For transport, a folding machine hangs from two slings, one at each end of its clamping beam. Each loops under a hook on the outer face of the beam's arm.

- Datum: a point on that face, 175 mm above the beam's pivot and 15 mm behind it.
- Load: the machine weighs at most 5 t, so 24.5 kN per hook, straight up.
- Slings are up to 40 mm thick, go on by hand from below, and must not slide off outward.
- A gearbox stands 55 mm out from the arm; its top is 86 mm below the datum.
- The hook swings with the beam. When this opens by 29°, a handwheel comes close beneath: further than 36 mm out, nothing may reach more than 20 mm below the datum.
- The arm is weldable structural steel.
- 120 hooks a year.

A sling that loops under the hook and pulls up needs a throat that opens downward. This one is 50 mm wide with a round crown, centred 60 mm out from the arm.

The load bends the hook most where it joins the arm: 24.5 kN × 60 mm = 1.47 kN m. The root is 65 mm high and 40 mm thick, which gives 52 MPa, about a seventh of S355's yield. Most of that height lies below the throat's centre, as a sloping brace close to the arm, where the handwheel does not pass.

The neck between throat and arm is stressed harder. From the throat to the top of the root it measures only 37 mm, less the rounded edges, and its middle lies 43 mm inward of the load. The bending of 1.04 kN m and the pull itself give about 145 MPa there. The throat's curve raises this to about 200 MPa at its surface, a little under three fifths of the yield.

The outer tip reaches 18 mm below the throat's centre. That keeps the sling from slipping outward and still clears the handwheel by about 3 mm with the beam open. Its outer corner is rounded to 5 mm. The inner one is bevelled by 5 mm, because the throat's rounded edges could not run round so tight a corner.

On its way up, the loaded sling bends over the throat's edges along both faces of the plate. Square edges could cut it and drop the machine, so both are ground to a radius of 10 mm all along the throat. For a sling thicker than that radius they still count as sharp, so it must also wear a cut-proof sleeve where it bends over them. With a wall of up to 4 mm, the sleeve brings the thickest sling to 48 mm, which still fits the throat.

But for those edges, the whole shape lies in one plane, so it is flame-cut from 40 mm plate and welded on, with no bending or machining beyond that grinding.

The model, in build123d:

```python
"""Lifting hook. Open downward for a sling; origin on the arm, level with the middle of the throat."""

from build123d import *

HOOK_T = 40
EDGE_R = 10  # the loaded sling bends over the throat's edges

reach, throat, crown, foot, tip = 60, 25, 60, -50, -18
with BuildPart() as p:
    with BuildSketch(Plane.XZ):
        with BuildLine():
            Polyline((reach - throat, 0), (reach - throat, -15), (10, foot), (0, foot), (0, 15))
            ThreePointArc((0, 15), (reach - 10, crown), (reach + throat + 14, tip))
            Polyline((reach + throat + 14, tip), (reach + throat, tip), (reach + throat, 0))
            ThreePointArc((reach + throat, 0), (reach, throat), (reach - throat, 0))
        make_face()
        fillet(vertices().filter_by_position(Axis.Y, tip - 1, tip + 1).sort_by(Axis.X)[-1], 5)
    extrude(amount=HOOK_T / 2, both=True)
    fillet(p.edges().filter_by(GeomType.CIRCLE).group_by(SortBy.RADIUS)[1], EDGE_R)  # from the throat's arcs it runs on down both sides
    with Locations((reach + throat, 0, tip)):
        Box(20, 2 * HOOK_T, 7, rotation=(0, 45, 0), mode=Mode.SUBTRACT)  # bevels the tip's inner corner

result = p.part
```
